- The palm is the inner half of a toy robot's closed left fist. It clamps the fist to the forearm.
- Datum: the middle of the wrist line, on the plane where the two halves meet. Sizes are (forward, along the hand) in mm.
- The other half's rim has corners (±9.4, 0), (11.6, 9), (11, 22), (9.4, 24.6), (−5.5, 25.4), (−11, 19) and (−12.6, 8), rounded by 1 to 4.
- A flat tongue of the forearm enters on the palm's side of the plane: 2 thick, 14 wide up to 11 along, then narrowing to 8 at 21.5. It has a 2.4 hole at (0, 18.5).
- The other half has a boss there for a 2.2 × 8 tapping screw, driven from the palm; its head is 4.2 across.
- The robot's side passes 7.1 from the plane.
- A child may pull the fist with 90 N.
- 100,000 a year.

The robot's side leaves 7.1 mm, so the palm is a shallow ABS shell, 5 high with 1.6 walls, moulded to the other half's outline.

One screw must close the fist and hold the tongue. A 7 mm boss comes down to the tongue's face at 2 mm, so the screw clamps the tongue directly. The head sits in a 4.7 well at 3.15, below the palm's surface, with 1.15 of plastic under it.

If the two halves share a 90 N pull, the screw bears on that floor with 45 / (2.2 × 1.15) = 18 MPa, which ABS carries.

The wrist wall has an opening 14.2 wide and 2.05 deep for the tongue. A cross rib about 10 from the wrist comes down to 0.05 from the tongue, so the fist can't rock about its one screw.

CAD program (CadQuery, mm):

```python
"""Left palm. It stands on the plane where the halves meet, with its face up; y runs along the hand, and forward is -x."""

import math
import cadquery as cq

WALL = 1.6
LEAST_DRAFT = 0.6  # ribs, pins and bores
COVE = WALL / 2  # the radius in the corners of the rooms inside
ARM_BACK = 32.4
ARM_SEAM = 34.4
WRIST_SPIGOT = (-7, 7, -1.5, 11, 5.8)
BEARER = (6, 9.2, 10.6)
ARM_SCREW = (2.2, 8)
HAND = [(-9.4, 0), (9.4, 0), (11.6, 9, 4), (11, 22, 2), (9.4, 24.6, 1), (-5.5, 25.4, 2), (-11, 19, 3), (-12.6, 8, 4)]
PALM = [(-2, 5), (28, 5)]
PALM_SEAT = 3.15
HAND_SCREW_AT = (0, 18.5)


def outline(corners):
    """A wire through the corners, rounded where they have a radius."""
    wire = cq.Wire.makePolygon([cq.Vector(*c[:2]) for c in corners], close=True)
    for u, v, *r in corners:
        if r:
            corner = min(wire.Vertices(), key=lambda p: (p.Center() - cq.Vector(u, v)).Length)
            wire = wire.fillet2D(r[0], [corner])
    return cq.Workplane("XY").newObject([wire]).toPending()


def room_outline(corners, wall=WALL):
    """The corners of a moulding, opened so that its room has space for a cove in each."""
    return [(u, v, max([*r, wall + COVE + 0.5])) for u, v, *r in corners]


def fist(height, inset=0):
    """Half of the fist, up to the height."""
    profile = outline(room_outline(HAND)).offset2D(-inset) if inset else outline(HAND)
    return profile.extrude(height - inset, taper=2).faces(">Z").edges().fillet(COVE if inset else 0.9)


def bearer(top, height):
    """A rib across half of the fist, which reaches down to that height over the seam."""
    half, v0, v1 = BEARER
    narrowing = 2 * (12 - top) * math.tan(math.radians(LEAST_DRAFT))
    return (
        cq.Workplane("XY", origin=(0, (v0 + v1) / 2, top))
        .workplane(invert=True)
        .rect(2 * half - narrowing, v1 - v0 - narrowing)
        .extrude(top - height, taper=LEAST_DRAFT)
    )


def palm():
    """The palm, drawn as the other hand's, which is its mirror image."""
    tongue = ARM_SEAM - ARM_BACK
    top = PALM[0][1]
    boss = cq.Workplane("XY", origin=(*HAND_SCREW_AT, tongue)).circle(7 / 2).extrude(top - 0.5 - tongue)
    tongue_room = (
        cq.Workplane("XY")
        .box(2 * (WRIST_SPIGOT[1] + 0.1), 4, tongue + 0.05, centered=(True, False, False))
        .translate((0, -1, 0))
    )
    return (
        fist(top)
        .cut(fist(top, WALL))
        .union(bearer(top - WALL / 2, tongue + 0.05))
        .union(boss)
        .cut(tongue_room)
        .faces(">Z")
        .workplane(origin=(*HAND_SCREW_AT, top))
        .cboreHole(ARM_SCREW[0] + 0.2, 4.7, top - PALM_SEAT)
    )


result = palm().mirror("YZ")
```
